This bracket carries one end of the robot arm's 20 mm shoulder pin; 60 a year, the same piece left and right.

Datum: pin axis, x forward, y up, in mm. It stands against the inside of a 6 mm aluminium hull side whose top is at y = -62. Between that side and the arm there are 16 mm.

Worst load: 20 kN at the pin, pointing back and 21 degrees up.

Inside the hull:
- tail wall at x = -102;
- lid rim ahead at x = 39;
- a shelf bar fills y = -181 to -169 back from x = -84;
- the hull's lower wall begins at y = -243.

It also carries:
- a rail arm, two M8 at (-88, -110.5) and (-86.7, -82.5);
- a radio or horn, two M5 at (-59, 31) and (-59, 87);
- a tether clamp, two M6 at (8, 104) and (8, 128);
- a mast, M8 from above at x = -77, seat at y = 137.

Outdoor use.

All fixings lie in one plane, so a flat plate will do: 15 mm 6061, cut by laser, then reamed and tapped. That leaves 1 mm beside the arm.

The load sits high above the joint, so the plate has a leg 101 mm wide that reaches down to y = -231, past the shelf bar and short of the lower wall. Two 16 mm dowels stand 126 mm apart in it, reamed through bracket and hull side together. The horizontal 18.7 kN acts 152 mm above their middle, so the tilt loads each with 18.7 x 152 / 126 = 23 kN, besides its share of the direct load. Six M10 screws clamp the faces, which stay bare because friction has to carry much of this: alone, the upper dowel would press about 32 kN into the 6 mm hull side, some 330 MPa.

The screws enter from outside into threads in the plate, so no nuts are needed inside. Every side hole goes straight through, and the mast's thread sits mid-thickness, so one piece serves both sides.

The part in CadQuery (millimetres):

```python
"""Shoulder bracket. X is forward and Y up as in the brief, but the pin's axis lies at (-343, 461) here, not at the origin."""

import cadquery as cq

SIDES = (1, -1)  # above and below the tether clamp's middle
PITCH = {3: 0.5, 4: 0.7, 5: 0.8, 6: 1, 8: 1.25, 10: 1.5, 12: 1.75, 16: 2}  # ISO 261 coarse threads
LEAD_IN = 0.5
DOWEL_PRESS = 0.02
TAIL = -450
WALL_T = 5
RAIL_Y = 407
RAIL_FALL = 2.6
REAR_ARM_X = -428
REAR_ARM_BOLTS = (-76, -48)
BRACKET_T, BRACKET_X, BRACKET_Y = 15, (TAIL + WALL_T, -305), (310, 598)
BRACKET_LEG = (-406, 230)  # its back edge and its end, inside the hull; the faces of the joint are left bare
BRACKET_SCREWS = [(x, y) for x in (-390, -322) for y in (246, 328, 378)]
BRACKET_DOWELS, BRACKET_DOWEL = [(-356, 246), (-356, 372)], (16, 26)  # for 20 kN at the pivot, the right bracket's share of the actuator's peak
BRACKET_WINDOW, BRACKET_WINDOW_D = (-356, 294), 48
BRACKET_FITTINGS = [(-402, 492), (-402, 548)]  # the radio on the right, the horn on the left
TETHER_CLAMP = (-335, 577)
CLAMP_SCREWS = 12
MAST_X = -420
SHOULDER = (-343, 461)
PIVOT_D = 20
ON_RAIL = cq.Location((0, RAIL_Y, 0), (0, 0, 1), -RAIL_FALL)


def tap(body, m, depth):
    """Blind threads, with the core hole three pitches deeper."""
    core = round(m - PITCH[m] + 0.01, 1)
    return body.hole(m, depth).pushPoints([(0, 0)]).hole(core, depth + 3 * PITCH[m])


def in_frame(frame, x, y):
    return (frame * cq.Location((x, y, 0))).toTuple()[0][:2]


def rear_arm_bolts():
    return [in_frame(ON_RAIL, REAR_ARM_X, y) for y in REAR_ARM_BOLTS]


def tether_screws():
    return [(TETHER_CLAMP[0], TETHER_CLAMP[1] + s * CLAMP_SCREWS) for s in SIDES]


(back, front), (bottom, top), (heel, end) = BRACKET_X, BRACKET_Y, BRACKET_LEG

# the plate, with its corners rounded: the leg, the top, the lower back
bracket = (
    cq.Workplane("XY")
    .polyline([(back, bottom), (heel, bottom), (heel, end), (front, end), (front, top), (back, top)])
    .close()
    .extrude(BRACKET_T)
    .edges("|Z")
    .edges(cq.selectors.BoxSelector((heel - 1, end - 1, -1), (front + 1, bottom + 1, BRACKET_T + 1)))
    .fillet(10)
    .edges("|Z and >Y")
    .fillet(6)
    .edges("|Z and <X")
    .edges("<Y")
    .fillet(3)
)

# holes through the plate
bracket = (
    bracket.faces(">Z")
    .workplane(origin=(0, 0, 0))
    .pushPoints([BRACKET_WINDOW])
    .hole(BRACKET_WINDOW_D)
    .pushPoints([SHOULDER])
    .hole(PIVOT_D)
    .pushPoints(BRACKET_SCREWS)
    .hole(10)
    .pushPoints(BRACKET_DOWELS)
    .hole(BRACKET_DOWEL[0] - DOWEL_PRESS)
    .pushPoints(rear_arm_bolts())
    .hole(8)
    .pushPoints(BRACKET_FITTINGS)
    .hole(5)
    .pushPoints(tether_screws())
    .hole(6)
)

# the pivot's lead-in at both ends
px, py = SHOULDER
bracket = bracket.edges(
    cq.selectors.BoxSelector((px - 1, py - 1, -1), (px + 1, py + 1, BRACKET_T + 1))
).chamfer(LEAD_IN)

# the mast's thread, down from the top edge
bracket = tap(bracket.faces(">Y").workplane(origin=(MAST_X, top, BRACKET_T / 2)), 8, 18)

result = bracket
```
